This end plate closes the bed of a linear slide and holds its lead screw endwise. The screw turns at up to 600 rpm and pushes or pulls with 200 N, 400 N in a stall.

All positions are from the screw's axis. The bed's end is 40 mm wide and reaches from 17.5 to 37.5 mm below. It has two M5 threads, 27.5 mm below and 10 mm to either side, and two 2.5 mm dowels that stand out 4 mm, 19.8 mm below and 17.7 mm to either side. The screws are M5 × 16 mm with button heads, 9.5 mm across and 2.75 mm high.

The screw's shoulder lies in the plane of the plate's inner face. Beyond it runs a 5 mm journal, 20 mm long, with M5 thread on its last 9 mm. It carries a 5 × 19 × 6 mm ball bearing against the shoulder, then a 5 × 12 × 4 mm thrust bearing and a 6.2 mm high lock nut outside the plate. The slide's table may run up against the inner face, so nothing may stand proud there. Yearly need: 2,000.

Thrust comes both ways, so the plate is gripped between two bearings. The ball bearing takes the push from inside, and the thrust bearing takes the pull on the outer face.

Thickness follows from that stack. The bearing seat is 6 mm deep, a 16 mm relief goes 0.3 mm deeper so that only the outer ring touches, and a 1.7 mm web remains under the thrust washer. That makes 8 mm, and leaves journal enough for the lock nut.

The plate is milled from 6061-T6, 55 × 65 mm, and black anodised. The seat, 18.99 mm for a light press, and the 2.52 mm dowel holes are cut in one set-up, because together they place the screw over the bed. The M5 heads are sunk in the outer face.

In a stall the plate bends at the height of its screws: 400 × 27.5 = 11,000 N·mm. Without the two 10 mm counterbored strips the section is 35 × 8² / 6 = 373 mm³, so the stress is 29 MPa. The thin web, which takes the pull, is still to be tested.

The part in build123d (millimetres):

```python
"""Far plate. Locates the screw: the 635 bearing in its seat takes thrust toward the plate, the thrust bearing on its outer face the opposite."""

from build123d import *

AXIS_Z = 37.5
CHAMFER = 0.5
EDGE_BREAK = 0.3
BASE_W = 40
BASE_H = 20
DOWEL = (2.5, 10)
DOWEL_INSET = 2.3
DOWEL_HOLE_D = DOWEL[0] + 0.02
DOWEL_Y, DOWEL_Z = BASE_W / 2 - DOWEL_INSET, BASE_H - DOWEL_INSET
PLATE_W, PLATE_H, PLATE_T, PLATE_R = 55, 65, 8, 4
PLATE_HOLE_D, PLATE_CBORE_D, PLATE_CBORE_DEPTH = 5.5, 10, 3
PLATE_HOLES = [(side * BASE_H / 2, BASE_H / 2 - AXIS_Z) for side in (-1, 1)]
DOWEL_HOLES = [(side * DOWEL_Y, DOWEL_Z - AXIS_Z) for side in (-1, 1)]
FAR_BEARING = dict(bore=5, outside=19, width=6, ring=9.2)
BEARING_SEAT_D, BEARING_SEAT_DEPTH = FAR_BEARING["outside"] - 0.01, FAR_BEARING["width"]  # fit M7, a light press
BEARING_RELIEF_D, BEARING_RELIEF_DEPTH, JOURNAL_HOLE_D = 16, BEARING_SEAT_DEPTH + 0.3, 6


def plate_blank():
    """The plate without its bearing seat and journal hole. The origin is on the screw's axis, the inner face on z = 0, y is up."""
    with BuildPart() as plate:
        with BuildSketch(), Locations((0, PLATE_H / 2 - AXIS_Z)):
            RectangleRounded(PLATE_W, PLATE_H, PLATE_R)
        extrude(amount=-PLATE_T)
        chamfer(plate.edges().filter_by(Axis.Z, reverse=True), CHAMFER)
        with Locations(*DOWEL_HOLES):
            CounterSinkHole(DOWEL_HOLE_D / 2, DOWEL_HOLE_D / 2 + EDGE_BREAK, PLATE_T, 90)
        with Locations(*[Location((x, y, -PLATE_T), (180, 0, 0)) for x, y in PLATE_HOLES]):
            CounterBoreHole(PLATE_HOLE_D / 2, PLATE_CBORE_D / 2, PLATE_CBORE_DEPTH, PLATE_T)
    return plate.part


def rim(part, d, z):
    """The circular edge of that diameter, on the axis, at that height."""
    return [e for e in part.edges().filter_by(GeomType.CIRCLE) if abs(e.radius - d / 2) < 0.001 and (e.arc_center - Vector(0, 0, z)).length < 0.001]


blank = plate_blank()
with BuildPart() as plate:
    add(blank)
    CounterBoreHole(JOURNAL_HOLE_D / 2, BEARING_RELIEF_D / 2, BEARING_RELIEF_DEPTH, PLATE_T)
    Hole(BEARING_SEAT_D / 2, BEARING_SEAT_DEPTH)
    chamfer(rim(plate, BEARING_SEAT_D, 0), EDGE_BREAK)

result = plate.part
```
